We need 40 a year of a fixed axle for one wheel disc at the end of a robot's track, running in mud and hosed clean. It stands on the face of a 4 mm frame plate, over a slot along which it is shifted to tension the belt, and an M5 screw from the plate's far side reaches 11.5 mm past that face to clamp it; an M5 jack screw pushes it along the slot, 6 mm above the face, with its tip 6 mm from the axle's axis. The disc turns on two plain bushes of 8 mm bore that stand between 23 and 48 mm from the face and are kept on by a 1.2 mm washer and an M5 lock nut, and up to 157 N acts on the disc 34 mm from the face.

The jack needs a flat to push on and the fitter needs one for a spanner, so I start from 12 mm hexagon bar. Its flats lie exactly 6 mm from the axis. It is turned at both ends in 303 stainless, which machines well and stands wet mud.

The hexagon is 22.7 mm long and the journal ends at 48.3 mm, so the bushes have 0.6 mm of end play. The journal is 7.88 mm across, loose enough to be flushed. The load bends its root with 157 N × 11.3 mm = 1.8 N m, about 37 MPa.

At the plate the moment is 5.3 N m. Over the 6 mm from axis to flat, that asks for about 900 N of clamping force, which an M5 screw gives easily. The tapped hole has 14 mm of thread and stops at 17 mm, inside the hexagon, so the journal stays solid. The outer end is an M5 stud with a relief groove behind its thread.

CAD program (CadQuery, mm):

```python
"""End axle female."""

import math

import cadquery as cq

PITCH = {3: 0.5, 4: 0.7, 5: 0.8, 6: 1.0, 8: 1.25}
JOURNAL = 8
BUSH_T = 1
HUB_L = 23
WHEEL_PLAY = 0.3
JOURNAL_PLAY = 0.12
END_HUB_Y = 26
HUB_END = HUB_L + BUSH_T + WHEEL_PLAY
STUB_AF, STUB_THREAD, STUB_TAPPED, STUB_DRILLED, TIP_THREAD, STUB_TIP = 12, 6, 9, 11, 5, 9
AXLE_SCREW = (5, 65)
AXLE_TAPPED = 14
AXLE_DRILLED = 17
RELIEF, LEAD_IN = {5: (3.8, 1.3), 6: (4.6, 2)}, 0.5  # behind a thread: across, wide
FRAME_T = 4


def stub_lengths(hub_y):
    """Where a stub axle's hexagon and journal end, from the face that seats on the frame."""
    return hub_y - BUSH_T - WHEEL_PLAY - FRAME_T / 2, hub_y + HUB_END - FRAME_T / 2


def stub_socket(hub_y):
    """The tapped hole of a female stub: size, depth of its thread and of its core."""
    return (AXLE_SCREW[0], AXLE_TAPPED, AXLE_DRILLED) if hub_y == END_HUB_Y else (STUB_THREAD, STUB_TAPPED, STUB_DRILLED)


hub_y = END_HUB_Y

shoulder, journal = stub_lengths(hub_y)
shaft, c = (JOURNAL - JOURNAL_PLAY) / 2, LEAD_IN


def stud(size, root, length):
    neck, relief = RELIEF[size][0] / 2, RELIEF[size][1]
    return [(x, root + z) for x, z in ((neck, 0), (neck, relief), (size / 2, relief), (size / 2, length - c), (size / 2 - c, length), (0, length))]


turned = (
    cq.Workplane("XZ")
    .polyline([(0, shoulder), (shaft, shoulder), (shaft, journal - 0.3), (shaft - 0.3, journal), *stud(TIP_THREAD, journal, STUB_TIP)])
    .close()
    .revolve(360, (0, 0), (0, 1))
)

size, tapped, drilled = stub_socket(hub_y)

stub = (
    cq.Workplane("XY")
    .polygon(6, STUB_AF / math.cos(math.radians(30)))
    .extrude(shoulder)
    .union(turned)
    .cut(cq.Workplane("XY").circle(size / 2).extrude(tapped))
    .cut(cq.Workplane("XY").circle((size - PITCH[size]) / 2).extrude(drilled))
)

result = stub
```
